The left end of an outdoor, wall-hung vehicle charger needs a wall that closes a 1.5 mm sheet-steel channel and carries two 120 mm fans blowing 320 m³/h out through it. From the channel's back and underside, the channel is 202.9 mm deep outside and 411 mm high inside, with 24 mm return flanges above and below at the front; the fans, on 105 mm hole squares, centre at 95 deep and 220 and 342 high, a filter frame takes M4 screws at 14 and 176 deep by 181 and 381 high, and a switch housing at 26 deep, 65 high takes M4 screws 32 x 112 mm apart round a 16 mm grommet. The front gasket presses 13 to 23 mm in from the wall's outer face, power modules slide past 27 mm in, fingers must stay off the fans without the filter, and 3,000 are needed yearly.

One sheet has to close the channel, seat the gasket and guard the fans. I cut it by laser from 1.5 mm DC01, the channel's own gauge, so that both edges melt alike when it is welded in, and bend it once.

The front edge turns inward by 24 mm. That covers the gasket's strip, which ends at 23 mm, and leaves the modules 3 mm. The flange is 366 mm long and meets the channel's flanges edge to edge in one plane.

Each fan blows through eleven upright slots, 8 mm wide at 10 mm pitch, whose lengths follow a 116 mm circle. A 12 mm finger does not enter. The slots open 8,200 mm² per fan, but the fan's motor plate, 54 mm across, and its struts lie against them and shut about 2,100 mm². The air therefore leaves at 0.089 / (2 × 0.0061) = 7.3 m/s.

Sheet of 1.5 mm would hold only two M4 threads (1.5 / 0.7). The filter and housing holes are therefore 5.4 mm, for press-in nuts. The fan screws pass through 4.5 mm holes.

The model, in FreeCAD:

```python
"""Outlet wall. Its slots are the finger guards of the system fans.

x = 0 is its outer face, and the inside lies toward +x. The channel's back is at y = -20,
with the front toward -y, and its underside is at z = 2.
"""

import math
import FreeCAD as App
import Part
from FreeCAD import Vector

DEPTH = 230
SIDES = (-1, 1)
SKIN = 1.5
STOUT = 2
CLEAR = {3: 3.4, 4: 4.5, 5: 5.5, 6: 6.6, 8: 9}
CLINCH_HOLE = {3: 4.2, 4: 5.4, 6: 8.7}
GASKET_GAP = 3.6
FLOOR = 2
ROOF = 416
BACK = -20
FRONT = -DEPTH + SKIN + STOUT + GASKET_GAP
RETURN = 24  # flange that the gasket bears on
HOUSING = (-46, 67)
HOUSING_SCREWS = [(x, y) for x in (-16, 16) for y in (-56, 56)]
AIR_Y, AIR_Z = -115, (222, 344)  # middles of the system fans
FILTER_Z = 283
FILTER_HOLES = [(x, y) for x in (-81, 81) for y in (-100, 100)]
GRILLE_R = 58
GRILLE_PITCH = 10
GRILLE_SLOT = 8
FAN_PITCH = {80: 71.5, 120: 105}


def pegs(d, start, end, places):
    """Cylinders along x, from start to end, at places given as (y, z)."""
    return [Part.makeCylinder(d / 2, end - start, Vector(start, y, z), Vector(1, 0, 0)) for y, z in places]


def slot(y, z, length, width):
    """An upright slot's cutter, through the skin."""
    r = width / 2
    h = length / 2 - r
    a, b = Vector(0, y - r, z - h), Vector(0, y + r, z - h)
    c, d = Vector(0, y + r, z + h), Vector(0, y - r, z + h)
    outline = Part.Wire([
        Part.Arc(a, Vector(0, y, z - h - r), b).toShape(),
        Part.LineSegment(b, c).toShape(),
        Part.Arc(c, Vector(0, y, z + h + r), d).toShape(),
        Part.LineSegment(d, a).toShape(),
    ])
    return Part.Face(outline).extrude(Vector(SKIN, 0, 0))


def square(pitch, x=0, y=0):
    return [(x + a * pitch / 2, y + b * pitch / 2) for a in SIDES for b in SIDES]


def about(centre, places):
    return [(centre[0] + x, centre[1] + y) for x, y in places]


def return_flange():
    """Bent sheet: the front flange, its bend and a strip of the wall."""
    z = FLOOR + RETURN
    outer, inner = 2 * SKIN, SKIN
    x, y = -outer, FRONT + outer  # centre of the bend
    k = math.sqrt(0.5)
    p = [
        Vector(-RETURN, FRONT, z),
        Vector(x, FRONT, z),
        Vector(0, y, z),
        Vector(0, FRONT + RETURN, z),
        Vector(-SKIN, FRONT + RETURN, z),
        Vector(-SKIN, y, z),
        Vector(x, FRONT + SKIN, z),
        Vector(-RETURN, FRONT + SKIN, z),
    ]
    outline = Part.Wire([
        Part.LineSegment(p[0], p[1]).toShape(),
        Part.Arc(p[1], Vector(x + outer * k, y - outer * k, z), p[2]).toShape(),
        Part.LineSegment(p[2], p[3]).toShape(),
        Part.LineSegment(p[3], p[4]).toShape(),
        Part.LineSegment(p[4], p[5]).toShape(),
        Part.Arc(p[5], Vector(x + inner * k, y - inner * k, z), p[6]).toShape(),
        Part.LineSegment(p[6], p[7]).toShape(),
        Part.LineSegment(p[7], p[0]).toShape(),
    ])
    return Part.Face(outline).extrude(Vector(0, 0, ROOF - FLOOR - 2 * RETURN))


def end_wall():
    """Welded into the channel's end all round; drawn for a right end, with the filter's holes alone, and mirrored below for the left. x = 0 is its outer face."""
    low, high, front, back = FLOOR + SKIN, ROOF - SKIN, FRONT + SKIN, BACK - SKIN
    wall = Part.makeBox(SKIN, back - front, high - low, Vector(-SKIN, front, low))
    wall = wall.makeFillet(SKIN, [e for e in wall.Edges if e.BoundBox.XLength > SKIN / 2])
    wall = wall.cut(Part.makeBox(SKIN, 3 * SKIN, ROOF - FLOOR - 2 * RETURN + 2 * SKIN,
                                 Vector(-SKIN, FRONT, FLOOR + RETURN - SKIN)))
    wall = wall.fuse(return_flange()).removeSplitter()
    return wall.cut(pegs(CLINCH_HOLE[4], -SKIN, 0, about((AIR_Y, FILTER_Z), FILTER_HOLES)))


wall = end_wall().mirror(Vector(0, 0, 0), Vector(1, 0, 0))
cutters = pegs(CLEAR[4], 0, SKIN, [p for z in AIR_Z for p in square(FAN_PITCH[120], AIR_Y, z)])
cutters += pegs(16, 0, SKIN, [HOUSING])
cutters += pegs(CLINCH_HOLE[4], 0, SKIN, about(HOUSING, HOUSING_SCREWS))
for y in (k * GRILLE_PITCH for k in range(-5, 6)):
    for z in AIR_Z:
        cutters.append(slot(AIR_Y + y, z, 2 * round(math.sqrt(GRILLE_R ** 2 - y ** 2)), GRILLE_SLOT))

result = wall.cut(cutters)
Part.show(result)
```
